We need the conductor that takes weld return current through the sheet-metal wall of a positioner's column: 500 A, at welding duty.

Datum: the wall's outer face. The wall is 2 mm thick with a window 52 × 16 mm. Insulating blocks 10 mm thick sit against it, one on each side, and can be slotted and recessed to suit the conductor. Outside, the customer bolts on one cable lug with M10. Inside, two leads of 50 mm² arrive with M10 lugs 18.5 mm wide and share one bolt. Bolts are tightened to 20 N m, and people will pull on the outside cable.

The conductor must neither turn nor slide, and must never touch the wall. It must come out by undoing the blocks. 150 a year.

Copper, for the current. A flat bar 30 × 6 mm carries 500 / 180 = 2.8 A/mm², and 4.4 A/mm² beside an 11 mm bolt hole, where only 19 mm of width is left. Flat faces suit lugs: the two inside leads go one on each side of the bar, under a single bolt.

It reaches 40 mm outside and 48 mm inside. The holes, at 26 and 33 mm from the datum, keep the lugs clear of the blocks.

To stop it sliding, the bar widens to 44 mm where it crosses the wall. These wings are 9.6 mm long: the wall's 2 mm and 3.8 mm into a recess in each block. Once the blocks are screwed together the bar is shut in, with no fixing hole or screw of its own. The wings also take the tightening torque, against the floors of the recesses.

In the window the wings still have 4 mm of air at each end. All of it is one laser-cut outline.

The part in FreeCAD (millimetres):

```python
"""Terminal bar. Runs along y, which is 0 in the wall's outer face and positive outside."""

import FreeCAD as App
import Part
from FreeCAD import Vector

CLEAR = {4: 4.5, 5: 5.5, 6: 6.6, 8: 9, 10: 11, 12: 13.5, 16: 17.5}
SHEET_T = 2
BAR_W, BAR_T, BAR_OUT, BAR_HOLE_OUT = 30, 6, 40, 26
BAR_IN, BAR_HOLE_IN, BAR_WING_W, BAR_POCKET, BAR_PLAY = 48, 33, 44, 4, 0.2

bar = Part.makeBox(BAR_W, BAR_OUT + BAR_IN, BAR_T, Vector(-BAR_W / 2, -BAR_IN, 0))
bar = bar.makeFillet(BAR_W / 5, [e for e in bar.Edges if e.BoundBox.ZLength > BAR_T / 2])

wing_l = SHEET_T + 2 * (BAR_POCKET - BAR_PLAY)
wings = Part.makeBox(BAR_WING_W, wing_l, BAR_T, Vector(-BAR_WING_W / 2, -SHEET_T / 2 - wing_l / 2, 0))
bar = bar.fuse(wings).removeSplitter()

for y in (BAR_HOLE_OUT, -BAR_HOLE_IN):
    bar = bar.cut(Part.makeCylinder(CLEAR[10] / 2, BAR_T + 2, Vector(0, y, -1)))

result = bar
Part.show(result)
```
